Design the joint between a fire robot's welded water pipe and the removable swivel that carries its cannon. Heights count from the upper end of a stainless elbow, 76.1 × 3 mm. A 6 mm steel stand, with a 92 mm wide opening round the pipe that runs out at its rear edge, so that it slides in once the elbow is welded, has its top face at 4 mm; the swivel's foot, 166 mm across, sits at 16 mm. The foot is held by four M8 screws on a 146 mm circle, at 45° to the robot's length, which reach 11 mm below its face. An 83 mm lip stands 2.5 mm out of the foot, with an 83 × 3.5 O-ring round it. Water at 12 bar lifts the swivel with 8.0 kN, and the jet's recoil tips it with up to 280 N m, straight back or up to 30° to either side, as the cannon slews. Welding will pull the joint slightly, and nothing can be machined afterwards. Sixty a year.

Since the face cannot be trued after welding, the seal has to forgive some distortion. I sink a 92 mm recess 2.7 mm deep into the face: it takes the lip with 0.2 mm to spare and squeezes the 3.5 mm O-ring by 0.8 mm.

The part is a flange turned from 304, so it welds to the elbow like for like. A 4 mm neck with the pipe's own 76.1 and 70.1 mm diameters gives a plain butt weld and no step in the water. Above it the flange is 12 mm thick and 166 mm wide, resting on the stand, to which it is also welded; the recoil goes there and not into the elbow.

The M8 holes are threaded through, so the screws hold on 11 mm. The water presses on all of the recess's 92 mm, hence the 8.0 kN. With the cannon slewed, the recoil pulls almost straight on one front screw, which then carries 8.0 / 4 kN from the water and up to 280 / (2 × 0.073) N from the recoil, 3.9 kN together.

The model, in OpenSCAD:

```openscad
// Slew socket.

$fn = 192;
eps = 0.01;

PIPE_D = 76.1;
PIPE_WALL = 3;
ELBOW_R = 64;
PIPE_Z = 160;
PIPE_BORE = PIPE_D - 2 * PIPE_WALL;
SOCKET_Z = PIPE_Z + ELBOW_R;
SWIVEL_Z = 240;
SWIVEL_FLANGE_T = 12;
FACE_SEAL = [83, 92, 2.7];
STAND_Z = SWIVEL_Z - SWIVEL_FLANGE_T;
SLEW_BASE_D = 166;
SLEW_PCD = 146;

// A turned piece's outline from [diameter, z] corners; a third number chamfers the corner.
function half_section(corners) =
    let (n = len(corners), spots = [for (c = corners) [c[0] / 2, c[1]]])
    [for (k = [0 : n - 1])
        let (spot = spots[k], beside = [spots[(k + n - 1) % n], spots[(k + 1) % n]])
        each len(corners[k]) > 2
            ? [for (p = beside) spot + (p - spot) / norm(p - spot) * corners[k][2]]
            : [spot]];

module turn(corners) {
    rotate_extrude()
        polygon(half_section(corners));
}

// A hole along -z from the present place.
module drill(d, depth) {
    translate([0, 0, -depth - eps])
        cylinder(d = d, h = depth + 2 * eps);
}

// Places on a bolt circle.
module circle_of(pcd, count, z = 0, start = 0) {
    for (k = [0 : count - 1])
        rotate([0, 0, start + 360 * k / count])
            translate([pcd / 2, 0, z])
                children();
}

d = SLEW_BASE_D;
pcd = SLEW_PCD;

under = STAND_Z - SOCKET_Z;
top = SWIVEL_Z - SOCKET_Z;
recess = FACE_SEAL[1];
deep = FACE_SEAL[2];

difference() {
    turn([
        [PIPE_BORE, 0],
        [PIPE_D, 0],
        [PIPE_D, under],
        [d, under, 0.5],
        [d, top, 0.5],
        [recess, top, 0.3],
        [recess, top - deep],
        [PIPE_BORE, top - deep]
    ]);
    circle_of(pcd, 4, top, 45)
        drill(8, SWIVEL_FLANGE_T);
}
```
